This is the housing of a hand-turned ball valve at the end of a coolant hose. Everything is measured from the ball's centre. The ball is 48 mm in diameter and goes in from the rear. There a hose tail with an M50 x 1.5 stud, 10 mm long, and an O-ring neck seats at 25 mm. In front, a PTFE seat ring, 39.8 mm in diameter, reaches from 15 to 22 mm, with an O-ring behind its rim. The outlet is a 2 in ISO 2852 clamp ferrule. On one side a 10 mm spindle with a 14 x 1 mm thrust washer enters from inside, the washer's outer face at 26.8 mm. A lever turns above it at 34.4 mm and needs a 6 mm stop pin, 14 mm towards the ferrule. An M8 x 1 bleed screw with a 4.9 mm sealing tip reaches the cavity at right angles to the spindle. Pressure is 20.7 bar at worst; 4,000 a year.

The ball sets the sizes. It passes through the M50 x 1.5 thread, whose core is just over 48 mm, into a 48.4 mm cavity. That narrows to a 40 mm pocket for the front seat, with its floor at 22.1 mm. The outlet then widens from 30 to 47.5 mm at the ferrule, whose face lies at 38 mm.

I turn the body from 316 bar and mill four flats on the 74 mm middle, which also give a grip for tightening the tail. Three lie at 28 mm and the spindle's at 34 mm. This leaves a 7.2 mm long bore for the spindle and its seal, above a 14.4 mm recess for the washer. A lead-in protects the O-ring, which enters from inside.

The stop pin is pressed into a blind hole in the same flat. A 16 mm boss, 36 mm out, gives the bleed screw its thread and a 5 mm sealing bore. The thinnest long wall, 2.8 mm round the thread, sees a hoop stress of only about 19 MPa at 20.7 bar.

CAD program (FreeCAD, mm):

```python
"""Valve body."""

import math

import FreeCAD as App
import Part
from FreeCAD import Vector

CHAMBER_THREAD, CHAMBER_MOUTH, CHAMBER_DEPTH, CHAMBER_TAPER, CHAMBER_NECK_LENGTH, CHAMBER_STUD = 50, 51.4, 2.8, 10, 3.15, 10  # M50 x 1.5
VENT_THREAD, VENT_PITCH, VENT_TAP, VENT_FLOOR, VENT_BORE = 8, 1, 7, 8.5, 5  # M8 x 1, with PTFE paste, tightened to 3 N m
RING_LEAD = 0.8
RING_LEAD_L = 0.7
CHAMBER_D = 55.6
CHAMBER_L = 12
BLOCK_D, BLOCK_SIDE, BLOCK_PAD, BLOCK_BACK, BLOCK_FRONT, VENT_BOSS, VENT_TOP = 74, 28, 34, -25, 20, 16, 36  # wide enough for the ball and its seats
FLANGE_D, FLANGE_Z, FLANGE_RIM, FLANGE_NECK, FLANGE_BORE = 64, 38, 2.85, 50.8, 47.5  # ISO 2852 clamp ferrule, 2 in
GASKET_CIRCLE, GASKET_BEAD, GASKET_DEPTH = 56.5, 3, 1.4
BALL_BORE = 30
CAVITY_D = 48.4
CAVITY_CONE = 7
BALL_SEAT_D = 40
POCKET_FLOOR = 22.1
SPINDLE_D = 10
THRUST_Z = 25.8
THRUST_T = 1
THRUST_RECESS = 14.4
STOP_D = 6
STOP_R = 14
STOP_DEPTH = 6
PRESS = 0.02
RECESS_DEPTH = BLOCK_PAD - THRUST_Z - THRUST_T


def tapped(face, length):
    """The port for the hose tail's stud: thread, then the cone that takes the O-ring."""
    throat = CHAMBER_MOUTH - 2 * CHAMBER_DEPTH * math.tan(math.radians(CHAMBER_TAPER))
    return [(CHAMBER_THREAD, face - length), (CHAMBER_THREAD, face - CHAMBER_DEPTH - (throat - CHAMBER_THREAD) / 2),
            (throat, face - CHAMBER_DEPTH), (CHAMBER_MOUTH, face)]


def vent_port(face, length):
    """The port for a bleed screw: the sealing bore with its lead-in, then the thread."""
    core, floor = VENT_THREAD - VENT_PITCH, face - VENT_FLOOR
    return [(VENT_BORE, face - length), (VENT_BORE, floor - RING_LEAD_L), (VENT_BORE + RING_LEAD, floor), (core, floor), (core, face - VENT_TAP),
            (VENT_THREAD, face - VENT_TAP), (VENT_THREAD, face)]


def land(d, low, high, below=0.3, above=0.3):
    """A diameter with a chamfer at each end; a negative chamfer opens a bore."""
    return list(dict.fromkeys([(d - 2 * below, low), (d, low + abs(below)), (d, high - abs(above)), (d - 2 * above, high)]))


def flipped(outline, about=0):
    return [(d, about - z) for d, z in reversed(outline)]


TAIL_FRONT = BLOCK_BACK + CHAMBER_STUD
FLANGE_BACK = FLANGE_Z - FLANGE_RIM - (FLANGE_D - FLANGE_NECK) / 2 * math.tan(math.radians(20))
VALVE_BODY_OUT = (land(CHAMBER_D, BLOCK_BACK, BLOCK_BACK + CHAMBER_L, 0.3, 0) + land(BLOCK_D, BLOCK_BACK + CHAMBER_L, BLOCK_FRONT, 0.5, 0)
                  + land(FLANGE_NECK, BLOCK_FRONT, FLANGE_BACK, 0, 0) + land(FLANGE_D, FLANGE_Z - FLANGE_RIM, FLANGE_Z, 0))
VALVE_BODY_IN = flipped(tapped(0, CHAMBER_STUD - 1), BLOCK_BACK) + [
    (CHAMBER_THREAD + 0.4, TAIL_FRONT - 1), (CHAMBER_THREAD + 0.4, TAIL_FRONT + CHAMBER_NECK_LENGTH - 1), (CAVITY_D, TAIL_FRONT + CHAMBER_NECK_LENGTH - 1), (CAVITY_D, CAVITY_CONE),
    (BALL_SEAT_D, -TAIL_FRONT), (BALL_SEAT_D, POCKET_FLOOR), (BALL_BORE, POCKET_FLOOR), (BALL_BORE, POCKET_FLOOR + 2), (FLANGE_BORE, FLANGE_Z - 2), (FLANGE_BORE, FLANGE_Z)]
SPINDLE_BORE = (land(THRUST_RECESS, BLOCK_PAD / 2, BLOCK_PAD - RECESS_DEPTH, 0, 0)
                + [(SPINDLE_D + RING_LEAD, BLOCK_PAD - RECESS_DEPTH), (SPINDLE_D, BLOCK_PAD - RECESS_DEPTH + RING_LEAD_L), (SPINDLE_D, BLOCK_PAD)])


def section(outline):
    """The half section between an outline and the z axis."""
    points = [(0, outline[-1][1]), (0, outline[0][1]), *dict.fromkeys((d / 2, z) for d, z in outline)]
    return Part.Face(Part.makePolygon([Vector(x, 0, z) for x, z in points + points[:1]]))


def turned(outside, bore=None):
    """A turned piece."""
    piece = section(outside).revolve(Vector(0, 0, 0), Vector(0, 0, 1), 360)
    if bore:
        piece = piece.cut(turned(bore))
    return piece


body = turned(VALVE_BODY_OUT, VALVE_BODY_IN)

# four flats; the high one takes the spindle
block_length = BLOCK_FRONT - BLOCK_BACK
flats = Part.makeCylinder(BLOCK_D, block_length, Vector(0, 0, BLOCK_BACK)).cut(
    Part.makeBox(2 * BLOCK_SIDE, BLOCK_PAD + BLOCK_SIDE, block_length, Vector(-BLOCK_SIDE, -BLOCK_PAD, BLOCK_BACK))
)
body = body.cut(flats)

# boss for the bleed screw
boss = Part.makeCylinder(VENT_BOSS / 2, VENT_TOP - BLOCK_SIDE, Vector(-VENT_TOP, 0, 0), Vector(1, 0, 0))
body = body.fuse(boss)
body = body.cut(turned(vent_port(VENT_TOP, VENT_TOP / 2)).rotated(Vector(0, 0, 0), Vector(0, 1, 0), -90))

gasket = Part.makeTorus(GASKET_CIRCLE / 2, GASKET_BEAD / 2, Vector(0, 0, FLANGE_Z + GASKET_BEAD / 2 - GASKET_DEPTH))
body = body.cut(gasket)

body = body.cut(turned(SPINDLE_BORE).rotated(Vector(0, 0, 0), Vector(1, 0, 0), 90))
stop = Vector(0, -BLOCK_PAD, STOP_R)
body = body.cut(Part.makeCylinder((STOP_D - 0.2) / 2, STOP_DEPTH + 1.6, stop, Vector(0, 1, 0)))
body = body.cut(Part.makeCylinder((STOP_D - PRESS) / 2, STOP_DEPTH + 1, stop, Vector(0, 1, 0)))

result = body.removeSplitter()
Part.show(result)
```
